Two battery clips on a solar panel's lead need a parking place inside the frame. A controller fault could leave the clips live, so they must never touch each other, the frame or the mounting screw.

Heights are from the rail's inner face, where the part sits.
- Each clip has jaws 11 mm wide that bite 9 mm deep. With the jaws shut on a thin edge, a clip spreads to 14 mm either side of its middle at the handles.
- A shouldered M5 screw comes through the rail. Its 7 mm shoulder ends at 1.5 mm and its thread at 8.5 mm. A 10 mm washer and a nut go on top.
- The panel's backsheet is 6.1 mm from the screw's axis on one side, a metal flange 11.3 mm on the other.
- Clips are pulled off and put back daily, outdoors.
- 10,000 a year.

The part must insulate and stay stiff under the clips' springs, so it is moulded in glass-filled nylon, PA6-GF30. It is a U-shaped fork, with one prong for each clip.

The prongs are 40 mm apart over their outsides. The clips' middles are then about 38 mm apart, and their handles keep 10 mm between them. The prongs are 25 mm high: with a 9 mm bite the jaws end at 16 mm, 7.5 mm above the screw. The part is 11 mm deep, as wide as the jaws, and stays 0.6 mm off the backsheet.

The floor is 1.4 mm thick, 0.1 mm less than the screw's shoulder leaves for it. A 1.7 mm floor would be too much: the washer would have to squeeze it by 0.2 mm, or 12%, before it seats on the shoulder, and glass-filled nylon breaks at about 4%. Either the floor would be crushed or the hollow rail's thin walls dented. Three pips under the washer, 1 mm across and 0.3 mm high, take up the thinner floor's play. The washer flattens only the pips, by 0.2 mm, and seats on the shoulder. They are cones, with a third of a cylinder's volume, so at 0.1 mm high they are still about 1 mm across. Together they cover a sixteenth of the washer's ring, and give way long before the floor does. The hole is 7.2 mm.

Prongs taper from 2 to 1.6 mm with 0.5 degrees of draft a side, and have 1 mm fillets at their inner roots. A plain two-plate mould makes it.

CAD program (CadQuery, mm):

```python
"""Clip holder. Each clip bites a prong of its own, so the poles stay apart and off the frame."""

import math

import cadquery as cq

HOLDER = (40, 25, 11)
HOLDER_WALL = 2
HOLDER_HOLE = 7.2
HOLDER_FLOOR, HOLDER_R, HOLDER_DRAFT = 1.4, 1, 0.5  # the floor stays 0.1 below the end of the screw's shoulder
PIP, PIP_HEIGHT, PIP_AT = 1, 0.3, 4.3  # the washer flattens three cones by 0.2, then seats on the shoulder

width, height, length = HOLDER
inner = width / 2 - HOLDER_WALL
flare = height * math.tan(math.radians(HOLDER_DRAFT))

slot = (
    cq.Workplane("YZ")
    .polyline([
        (-inner, HOLDER_FLOOR),
        (inner, HOLDER_FLOOR),
        (inner + flare, HOLDER_FLOOR + height),
        (-inner - flare, HOLDER_FLOOR + height),
    ])
    .close()
    .extrude(length, both=True)
)

holder = (
    cq.Workplane("XY")
    .rect(length, width)
    .extrude(height, taper=HOLDER_DRAFT)
    .cut(slot)
)
holder = holder.edges("|X").edges(">>Z[1]").fillet(HOLDER_R)
holder = holder.faces("<Z").workplane(origin=(0, 0, 0)).hole(HOLDER_HOLE)

for angle in (0, 120, 240):
    turn = math.radians(angle)
    at = cq.Vector(PIP_AT * math.cos(turn), PIP_AT * math.sin(turn), HOLDER_FLOOR)
    holder = holder.union(cq.Solid.makeCone(PIP / 2, 0, PIP_HEIGHT, at))

result = holder
```
